Sixty of these sheets make the 30 mm long core of a four-pole DC motor's rotor, so 300,000 are needed a year. The core is pressed on a 25 mm shaft and turns at up to 5,000 rpm inside magnets of 114 mm bore, which send about 0.75 mWb a pole through it over 68 degrees. It carries 24 coils, with sixteen 1.5 mm wires to a slot, a 0.3 mm liner and a 1.5 mm wedge that shuts the slot. The sheets must line up and leave the tool as one pack.

At 5,000 rpm the iron sees 167 Hz, for which 0.5 mm electrical steel is a common choice. The volume pays for a progressive die.

A diameter of 112 mm leaves 1 mm of air gap. About 4.5 teeth lie under each magnet; at 5 mm wide and 30 mm long they carry 0.75 mWb at about 1.1 T. The teeth keep an even width, so the slots widen outward, from radius 38 to 53 mm. That gives about 104 mm² for 28 mm² of copper, with room for liner and hand. The 2.5 mm mouth lets the wire in, and the tooth tips hold the wedge.

Four half-sheared pegs, 3 mm across and 0.25 mm high, lock each sheet to the next. They stand on a 60 mm circle, 6.5 mm inside the slots. If every sheet had them, each core would also lock to the next one in the die. So one sheet in every sixty, the one at the end where the pegs would stand out, has four 3 mm holes pierced right through in their place. The pegs of the sheet before it enter these holes by 0.25 mm, half its thickness, and nothing stands out to catch the next core. The die pierces them with punches that come into play once in sixty strokes. The program builds this sheet as `end_sheet`, and the other fifty-nine as `result`.

The part in FreeCAD (millimetres):

```python
"""Lamination."""

import math
import FreeCAD as App
import Part
from FreeCAD import Vector

CORE_D = 112
CORE_BORE = 25
LAMINATION_T = 0.5
INTERLOCKS, INTERLOCK_PCD, INTERLOCK_D, INTERLOCK_H = 4, 60, 3, 0.25  # half-sheared pegs, which clock each sheet to the next
SLOTS, SLOT_ROOT_R, SLOT_TOP_R, TOOTH_W, SLOT_MOUTH = 24, 38, 53, 5, 2.5


def polar(r, angle):
    return r * math.cos(math.radians(angle)), r * math.sin(math.radians(angle))


def circle_of(pcd, angles):
    """Places on a pitch circle; a number of angles means that many, evenly spaced."""
    return [polar(pcd / 2, a) for a in (evenly(angles) if isinstance(angles, int) else angles)]


def evenly(count, start=0):
    return [start + 360 * k / count for k in range(count)]


def slot_side(r):
    """A point at radius r on one side of the slot that lies on +X, between teeth of even width."""
    half = math.pi / SLOTS
    return r, r * math.tan(half) - TOOTH_W / 2 / math.cos(half)


def both_sides(side):
    return [(x, -y) for x, y in side] + side[::-1]


def slot_outline():
    """The slot with its mouth, which runs out past the rim."""
    return both_sides([slot_side(SLOT_ROOT_R), slot_side(SLOT_TOP_R), (SLOT_TOP_R + 1.5, SLOT_MOUTH / 2), (CORE_D / 2 + 1, SLOT_MOUTH / 2)])


INTERLOCK_PLACES = circle_of(INTERLOCK_PCD, INTERLOCKS)


def make_lamination(end=False):
    """A sheet with its pegs and their pits; a core's end sheet has through holes in their place."""
    points = [Vector(x, y, 0) for x, y in slot_outline()]
    slot = Part.Face(Part.makePolygon(points + points[:1])).extrude(Vector(0, 0, LAMINATION_T))

    cutters = [Part.makeCylinder(CORE_BORE / 2, LAMINATION_T)]
    cutters += [slot.rotated(Vector(0, 0, 0), Vector(0, 0, 1), a) for a in evenly(SLOTS)]
    pit_depth = LAMINATION_T if end else INTERLOCK_H
    cutters += [Part.makeCylinder(INTERLOCK_D / 2, pit_depth, Vector(x, y, 0)) for x, y in INTERLOCK_PLACES]
    lamination = Part.makeCylinder(CORE_D / 2, LAMINATION_T).cut(cutters)

    if not end:
        pegs = [Part.makeCylinder(INTERLOCK_D / 2, INTERLOCK_H, Vector(x, y, LAMINATION_T)) for x, y in INTERLOCK_PLACES]
        lamination = lamination.multiFuse(pegs).removeSplitter()
    return lamination


end_sheet = make_lamination(end=True)  # one in sixty, at the pegs' end of the core; it parts the core from the next in the die
result = make_lamination()
Part.show(result)
```
